A brake's round friction shoe must press on a turning drum without any play around the drum, yet back off by about 0.1 mm when the piston lets go, and this piece carries it. It is clamped under the foot of the brake cylinder, 50 x 36 mm with 5 mm chamfers, by two M5 screws at 18.5 and 7 mm from the stroke's axis, diagonally opposite, over an opening 31 mm across in a flat seat 46 mm long. A recess in the foot, 30 mm across and 0.8 mm deep, gives the leaf room to move away from the drum; the shoe's backing has an 8 mm spigot in the middle with a 12 mm shoulder, to be bonded on. Friction pulls the shoe with up to 1820 N, either way along the 50 mm side, and 100 pieces are needed a year.

The shoe needs to be stiff along the drum's surface and soft toward the drum. A flat leaf does both, where a sliding guide would need clearance and let the arm rattle.

Two slots, 26 x 8 mm, leave a strip 14 mm wide across the opening, in line with the friction. Beside the 8 mm hole for the spigot, 6 mm of that width are left. Even if one end of the strip took all 1820 N, and all of it passed the hole, it would see 1820 / (6 x 0.5) = 607 MPa. Toward the drum, 9 mm of strip are free between shoulder and clamp. Backing off by 0.1 mm costs 3Etδ/L² = 380 MPa and about 100 N. A 1 mm leaf would double that stress and take eight times the force.

Both figures suit hard spring strip, 0.5 mm thick, and laser cutting leaves it hard. The outline follows the cylinder's foot, so the rim is clamped on all sides, but for the last 2 mm at either end, which stand out over the seat. The screw holes are 5.1 mm, which leaves little to slip.

The model, in build123d:

```python
"""Elbow leaf."""

from build123d import *

BRAKE_L = 50
BRAKE_W = 36
BRAKE_CHAMFER = 5
LEAF_T = 0.5
UP = (0, 0, 1)
FORE = (1, 0, 0)
FAR = (0, 1, 0)
SIDES = (-1, 1)
UNDER = (Align.CENTER, Align.CENTER, Align.MAX)
CUT = Mode.SUBTRACT


def spot(x=0, y=0, z=0, way=UP, along=None):
    """A place whose z axis is `way`: out of the face, toward a screw's head."""
    return Location(Plane((x, y, z), x_dir=along or (FAR if abs(way[0]) > 0.9 else FORE if abs(way[0]) < 1e-9 else Vector(FAR).cross(Vector(way))), z_dir=way))


def grid(xs, ys, zs, way=UP):
    return [spot(x, y, z, way) for x in xs for y in ys for z in zs]


def both(size):
    return (-size, size)


def lifted(places, by):
    return [place * Pos(0, 0, by) for place in places]


def drill(places, d, depth, above=0):
    with Locations(*lifted(places, above)):
        Cylinder(d / 2, depth + above, align=UNDER, mode=CUT)


def pocket(places, length, width, depth, radius):
    for place in places:
        with BuildSketch(Plane(place)) as sketch:
            RectangleRounded(length, width, radius)
        extrude(sketch.sketch, -depth, mode=CUT)


BRAKE_SCREWS, BRAKE_CAP_SCREWS = ([spot(s * 18.5, s * y) for s in SIDES] for y in (7, -7))


def brake_block(height):
    with BuildSketch() as sketch:
        Rectangle(BRAKE_L, BRAKE_W)
        chamfer(sketch.vertices(), BRAKE_CHAMFER)
    extrude(sketch.sketch, height)


with BuildPart() as leaf:
    brake_block(LEAF_T)
    pocket(grid([0], both(11), [LEAF_T]), 26, 8, LEAF_T, 3)
    drill([spot(z=LEAF_T)], 8, LEAF_T)
    drill(lifted(BRAKE_SCREWS, LEAF_T), 5.1, LEAF_T)

result = leaf.part
```
